A scrubber robot's two brush motors stand on a common carrier that is raised and lowered. Datum: midway between the motor shafts, on the carrier's top face; y to the rear, in mm.

- Motors at x ±100: 40 mm boss, four M6 screws from below on a 70 circle at 45 degrees.
- Lifting post, 60 wide and 30 deep, at the middle: two M6 screws at x ±20 from below, two 4 mm dowels at (10, 8) and (−10, −8). All lie 0.4 further back.
- Water nipples M10 at (±70, −50).
- A rubber splash flap hangs across the front, on M4 screws 19 below the datum at x ±60 and ±170.
- A castor swivels at (0, 128) with a 60 mm radius.
- Walls at x ±205; another tool begins at y −118.
- Each brush pushes up with 125 N; motor torque peaks at 12 N·m.
- Constant water and detergent. Cleaners reach under it by hand.
- 2,000 a year.

Water and detergent run over this part all its life, and any coating would be scraped by brushes and tools. I use bare stainless 304, passivated.

A 4 mm plate is enough. A brush pushes 125 N up at 70 mm from the post's side, which makes 8.8 N·m. The section there is about 174 mm long, or 464 mm³, so the stress averages 19 MPa. It gathers at the post, which is only 30 mm deep: if that width took it all, 80 mm³ would see 109 MPa, still about half of the steel's yield of 205 MPa.

The front edge is bent down 27 mm. This flange carries the splash flap on tapped M4 holes and stiffens the plate across its width.

A round bite of 64.5 mm radius in the rear edge lets the castor swivel with 4.5 mm to spare. The motor holes are 40.3 mm, so the bosses centre the motors.

The plate is 392 mm wide, and its rear corners are rounded to 80 mm. The outline has a 0.3 mm edge break, because hands reach past it when brushes are changed.

The part in CadQuery (millimetres):

```python
"""Deck plate. z = 0 is the floor, with the brushes down on it; the brief's datum lies at (0, 95, 74)."""

import math
import cadquery as cq

EDGE_BREAK = 0.3  # brushed on the long sheet parts that a hand meets
DOWEL_HOLE = 4.1
AXLE_Y = 95
CASTOR_D = 75
CASTOR_TRAIL = 22
CASTOR_Y = 223
CASTOR_SWEEP = CASTOR_D / 2 + CASTOR_TRAIL + 5  # the radius that is kept free round its stud
LINK_L = 100
LINK_DROP = 22.5
TOWER_HOLE = 20
HANGER_Y = -2
TOWER_Y = HANGER_Y + math.sqrt(LINK_L**2 - LINK_DROP**2)
DISC_X = 100
DISC_MOTOR_PCD = 70
DECK_TOP, DECK_T, DECK_HALF, DECK_Y, SPLASH_Z, SPLASH_X = 74, 4, 196, (-8, 185), 55, (-170, -60, 60, 170)
NOZZLE_AT = (70, 45)
BEND_R = 5
CORNER_R = 80
M6_CLEAR = 6.6
SPLASH_THREAD = 4
BOTH = (1, -1)

front, back = DECK_Y
bend_y, bend_z = front + DECK_T + BEND_R, DECK_TOP - DECK_T - BEND_R  # where the bend runs out into the flats


def is_sharp(edge):
    """False for the seams at which a bend or a rounded corner runs out into a flat."""
    if edge.geomType() != "LINE":
        return True
    at = edge.Center()
    bend_seam = abs(at.y - bend_y) < 0.01 or abs(at.z - bend_z) < 0.01
    corner_seam = abs(at.z - (DECK_TOP - DECK_T / 2)) < 0.01 and abs(at.x) > DECK_HALF - CORNER_R - 0.01
    return not (bend_seam or corner_seam)


# the folded sheet, with its rear corners rounded
plate = (
    cq.Workplane("YZ")
    .moveTo(back, DECK_TOP)
    .lineTo(bend_y, DECK_TOP)
    .tangentArcPoint((front, bend_z), relative=False)
    .lineTo(front, SPLASH_Z - 8)
    .lineTo(front + DECK_T, SPLASH_Z - 8)
    .lineTo(front + DECK_T, bend_z)
    .tangentArcPoint((bend_y, DECK_TOP - DECK_T), relative=False)
    .lineTo(back, DECK_TOP - DECK_T)
    .close()
    .extrude(DECK_HALF, both=True)
    .edges("|Z and >Y")
    .fillet(CORNER_R)
)

# the castor swivels here
plate = plate.cut(cq.Workplane("XY", origin=(0, CASTOR_Y, DECK_TOP)).circle(CASTOR_SWEEP).extrude(-DECK_T))

plate = plate.edges().filter(is_sharp).chamfer(EDGE_BREAK)

# holes in the deck: disc motors, tower and nozzles
top = cq.Workplane("XY", origin=(0, 0, DECK_TOP))
motor_screw = DISC_MOTOR_PCD / 2 * math.cos(math.radians(45))
motor_screws = [(s * DISC_X + i * motor_screw, AXLE_Y + j * motor_screw) for s in BOTH for i in BOTH for j in BOTH]
tower_screws = [(s * TOWER_HOLE, TOWER_Y) for s in BOTH]
plate = (
    plate.copyWorkplane(top)
    .pushPoints([(s * DISC_X, AXLE_Y) for s in BOTH])
    .hole(40.3, DECK_T)
    .copyWorkplane(top)
    .pushPoints([(s * TOWER_HOLE / 2, TOWER_Y + s * 8) for s in BOTH])
    .hole(DOWEL_HOLE, DECK_T)
    .copyWorkplane(top)
    .pushPoints([(s * NOZZLE_AT[0], NOZZLE_AT[1]) for s in BOTH])
    .hole(10.5, DECK_T)
    .copyWorkplane(top)
    .pushPoints(tower_screws + motor_screws)
    .hole(M6_CLEAR, DECK_T)
)

# threads for the splash strip, right through the front flange
plate = (
    plate.copyWorkplane(cq.Workplane("XZ", origin=(0, front, 0)))
    .pushPoints([(x, SPLASH_Z) for x in SPLASH_X])
    .hole(SPLASH_THREAD, DECK_T)
)

result = plate
```
